The closing spring of a hand-charged breaker needs a guide through its middle that also takes its thrust. One per breaker, 1,000 a year.

All distances are from the centre of a fixed 15.94 mm cross axle, which anchors the guide. A 12.7 mm pillar 22 mm above can keep it level. The spring sits between two round seats with 25 mm bores and 48 mm flanges. The rear seat must be held 11.7 mm in front of the axle, against 1,900 N when charged. The front seat's outer face starts 146.2 mm in front and slides 32.4 mm rearward.

Two rollers on a 10 mm pin push the front seat, one on each side of the guide, 8.24 mm apart. Sleeves on the axle keep the guide midway between them. The pin's centre travels from 158.2 to 125.8 mm in front of the axle and wanders from 0.85 mm above to 1 mm below its level. A case wall lies 14 mm behind the axle, and its roof 35 mm above. Dry, indoors.

Everything here lies in one plane, so the guide is a flat fork, laser-cut from 7.94 mm S355. That thickness passes between the rollers with 0.15 mm on each side.

The tongue is 23.5 mm high. Across its corners it measures 24.8 mm, so the seats' 25 mm bores slide on it with little tilt. It reaches 6 mm beyond the front seat's starting position, which keeps the seat on while the rollers hold it. The guide alone doesn't: the spring is 125 mm long there and 155 mm when free, and with 910 N it would shoot the seat off the end. A clamp must hold the spring short until the roller pin, the axle that it swings round and the cross axle are all held at both ends, and again before any of these ends is freed.

The roller pin has to move into the guide as the spring is charged. A slot 13 mm wide and 38 mm deep makes room: it leaves at least 0.5 mm above and below the pin, and 6.6 mm behind it at full charge.

At the rear the plate widens to 54 mm. Its shoulders stop the seat on about 130 mm², so 1,900 N presses with 15 MPa; on the axle it is also 1,900 / (16 × 7.94) = 15 MPa. A 12.8 mm hole on the pillar stops the guide from swinging round the axle. The axle has 0.06 mm of play in its hole and the pillar 0.1 mm, finer than a laser holds in this plate, so both holes are cut small and reamed.

The part in CadQuery (millimetres):

```python
"""Spring guide. A fork: the front spring seat slides on its tongue, and the roller pin runs in the slot.

Y points rearward and Z up. The cross axle that anchors the guide is at y = 52, z = 0, and the plate runs from x = 0 to 7.94.
The points named below are (y, z), with z counted from 48 mm under that axle; AXLE is another one, round which the roller pin swings.
"""

import math

import cadquery as cq


def polar(radius, angle):
    return cq.Vector(radius * math.cos(math.radians(angle)), radius * math.sin(math.radians(angle)))


LINK_T = 4.76
CAM_T = 7.94
PLATE_REAR_Y = 63
AXLE = cq.Vector(-90, 119)
AXLE_D = 16
PILLAR_D = 12.7
LEVER_TURN = 26
THRUST_D = 24
THRUST_PIN = AXLE + polar(72, 270 - LEVER_TURN / 2)
SPRING_Z = 48
GUIDE_W = 23.5
CLOSING_SPRING_LONG = 125
SEAT_Y = THRUST_PIN.x + THRUST_D / 2
SHOULDER_OF_GUIDE_Y = SEAT_Y + 2 * LINK_T + CLOSING_SPRING_LONG
REAR_AXLE, GUIDE_PILLAR = cq.Vector(52, SPRING_Z), cq.Vector(52, 70)

tip, half, shoulder, rear = SEAT_Y - 6, GUIDE_W / 2, SHOULDER_OF_GUIDE_Y, PLATE_REAR_Y + 2
top = GUIDE_PILLAR.y - SPRING_Z + 12

body = (
    cq.Workplane("YZ")
    .polyline([
        (tip, -half), (shoulder, -half), (shoulder, -20), (rear, -20),
        (rear, top), (shoulder, top), (shoulder, half), (tip, half),
    ])
    .close()
    .extrude(CAM_T)
    .edges(cq.selectors.NearestToPointSelector((CAM_T / 2, shoulder, -20))).fillet(2)
    .edges(cq.selectors.NearestToPointSelector((CAM_T / 2, shoulder, top))).fillet(6)
    .edges("|X and <Y").fillet(2)
    .edges("|X and >Y").fillet(8)
)

slot = cq.Workplane("YZ").center(tip, 0).rect(76, 13).extrude(CAM_T).edges("|X").fillet(6)
axle_hole = cq.Workplane("YZ").center(REAR_AXLE.x, 0).circle(AXLE_D / 2).extrude(CAM_T)
pillar_hole = (
    cq.Workplane("YZ")
    .center(GUIDE_PILLAR.x, GUIDE_PILLAR.y - SPRING_Z)
    .circle((PILLAR_D + 0.1) / 2)
    .extrude(CAM_T)
)

result = body.cut(slot).cut(axle_hole).cut(pillar_hole)
```
